In a steering servo this wheel makes the first reduction, 5.2:1 from the motor. Take the gear deck's top as zero height.

- Driver: 10 teeth, module 0.3, 20 degrees, profile shift +0.4, teeth from 0 to 1.8 mm, centre distance 9.3 mm.
- The wheel is fixed on a hardened steel pinion. That pinion has a spigot 3.03 mm across pointing down, and its teeth form a shoulder at 1.6 mm.
- Below, a brass seat has its face at 0.3 mm; leave 0.1 mm of float above it.
- Above, the next wheel starts at 2.1 mm, and this one can rise by 0.2 mm.

Tooth force at stall is 8 N. The wheel turns at up to 1,870 rpm on 6 V, in grease, and reverses all the time, so low inertia helps. We build 50,000 servos a year with one in each.

The ratio gives 52 teeth, and a profile shift of -0.4 matches the driver. The wheel comes out 15.96 mm across.

Its thickness follows from the stack: from the 1.6 mm shoulder down to 0.1 mm above the seat leaves 1.2 mm. With a form factor of about 0.33, the tooth roots see 8 / (1.2 x 0.3 x 0.33) = 67 MPa. That is low enough for aluminium 7075, which has about a third of steel's inertia. Hard anodising gives the soft metal a wearing surface, and the teeth are thinned by 0.035 mm to make room for it.

The 3.0 mm bore presses on the spigot with 0.03 mm of interference and has a lead-in on one side. Bore and rim are turned in one holding so that the teeth run true. A flat disc needs no hub, and the hob passes straight through.

The part in CadQuery (millimetres):

```python
"""First wheel. Its lower face lies on z = 0, which is 0.4 mm above the gear deck's top."""

import math
import cadquery as cq

BREAK = 0.15
BORE_1 = 3

module, teeth, shift, topping = 0.3, 52, -0.4, 0
thinning, face, angle = 0.035, 1.2, math.radians(20)
bore = BORE_1

pitch_r = module * teeth / 2
tip_r = module * (teeth / 2 + 1 + shift - topping)


def tooth_gap():
    """The gap that a hob cuts, on +x: involute flanks. The root fillets are left out"""
    base_r, root_r, outer_r = pitch_r * math.cos(angle), pitch_r - module * (1.25 - shift), tip_r + 0.1 * module
    at_base = (module * (math.pi / 2 + 2 * shift * math.tan(angle)) - thinning) / (2 * pitch_r) + math.tan(angle) - angle
    first_r = max(base_r, root_r)

    def flank(r, side):
        roll = math.acos(min(base_r / r, 1))
        turn = side * (math.pi / teeth - at_base + math.tan(roll) - roll)
        return r * math.cos(turn), r * math.sin(turn)

    lower, upper = [
        [flank(first_r + (outer_r - first_r) * (k / 4) ** 1.5, side) for k in range(5)] for side in (-1, 1)
    ]
    return (
        cq.Workplane("XY")
        .moveTo(*flank(root_r, -1))
        .lineTo(*lower[0])
        .spline(lower[1:], includeCurrent=True)
        .threePointArc((outer_r, 0), upper[-1])
        .spline(upper[-2::-1], includeCurrent=True)
        .lineTo(*flank(root_r, 1))
        .threePointArc((root_r, 0), flank(root_r, -1))
        .close()
        .extrude(face)
        .val()
    )


# A through bore, with a lead-in at the top
blank = (
    cq.Workplane("XY")
    .circle(tip_r)
    .circle(bore / 2)
    .extrude(face)
    .faces(">Z")
    .edges(cq.selectors.RadiusNthSelector(0))
    .chamfer(BREAK)
)

# One tooth on +x
gap = tooth_gap()
gaps = cq.Workplane("XY").polarArray(0, 180 / teeth, 360, teeth).eachpoint(lambda loc: gap.moved(loc))

result = blank.cut(gaps)
```
